The computer on a field robot lives under a sheet aluminium hood, and its status lights must be seen from outside. This piece closes one end of the hood and holds a clear pane.

- The hood's inside is 227 mm wide and 221.5 mm high, from 1.5 mm sheet with tight bends. The joint must be rain-tight.
- The hood is open below. Its two walls turn outward into feet, and these and the lower edge of this piece stand on sponge tape on the robot's deck, 3 mm thick and squeezed to 2 mm.
- The pane is 219 × 213.5 × 3 mm, centred, and is put in from inside the hood.
- A cable grommet 26 mm across sits in the pane, 60 mm to one side of the middle and 26 mm above the hood's lower edge. It must stay clear of this piece.
- Outdoors in sun and rain; 20 a year.

This is a plain laser-cut frame of 1.52 mm 5052. The hood is the same alloy and thickness, so the two can be TIG welded along both walls and the roof without burning one away. The lower edge seals on the tape. The outside fills the hood's opening, with upper corners of 2 mm radius to clear those under the roof. At the foot the walls bend outward with a 3 mm radius, and the same corners there would leave a notch about 5 mm wide and 3 mm high over the tape on each side. So the lower corners are drawn out into points, 1.5 mm wide and 1.5 mm high, which leave a gap of 0.4 mm at most to the bend. The weld along each wall runs on round the point, closes this gap, and is dressed flush with the lower edge before the hood is coated.

The border is 12 mm wide, and two things settle that. The pane is 4 mm smaller than the frame on each side, so it laps the border by 8 mm, which is the width of the glue seam. The grommet's lower rim is 13 mm above the hood's edge, so a wider border would soon touch it; now 1 mm stays free.

The opening's corners have a 4 mm radius. Its edges are broken before coating.

CAD program (build123d, mm):

```python
"""Window frame."""

from build123d import *

GA16 = 1.52
HOOD_W = 230
HOOD_H = 223
WINDOW_EDGE = 12
CORNER_POINT = 1.5  # the lower corners reach so far into the bends of the hood's feet
CUT = Mode.SUBTRACT


def prism(sketch, plane, start, end, mode=Mode.ADD):
    extrude(plane.offset(start) * sketch, end - start, dir=plane.z_dir, mode=mode)


def rounded(length, width, radius, at=(0, 0)):
    with BuildSketch() as shape:
        with Locations(at):
            RectangleRounded(length, width, radius)
    return shape.sketch


HOOD_INSIDE = (HOOD_W - 2 * GA16, HOOD_H - GA16)


def hood_wall():
    """Its lower edge is at -y."""
    x, y = (size / 2 for size in HOOD_INSIDE)
    with BuildSketch() as wall:
        with BuildLine():
            Polyline((-x, y), (-x, CORNER_POINT - y), (-x - CORNER_POINT, -y), (x + CORNER_POINT, -y), (x, CORNER_POINT - y), (x, y), close=True)
        make_face()
        fillet(wall.vertices().group_by(Axis.Y)[-1], GA16 + 0.5)
    prism(wall.sketch, Plane.XY, 0, GA16)


with BuildPart() as frame:
    hood_wall()
    prism(rounded(*(size - 2 * WINDOW_EDGE for size in HOOD_INSIDE), 4), Plane.XY, 0, GA16, CUT)

result = frame.part
```
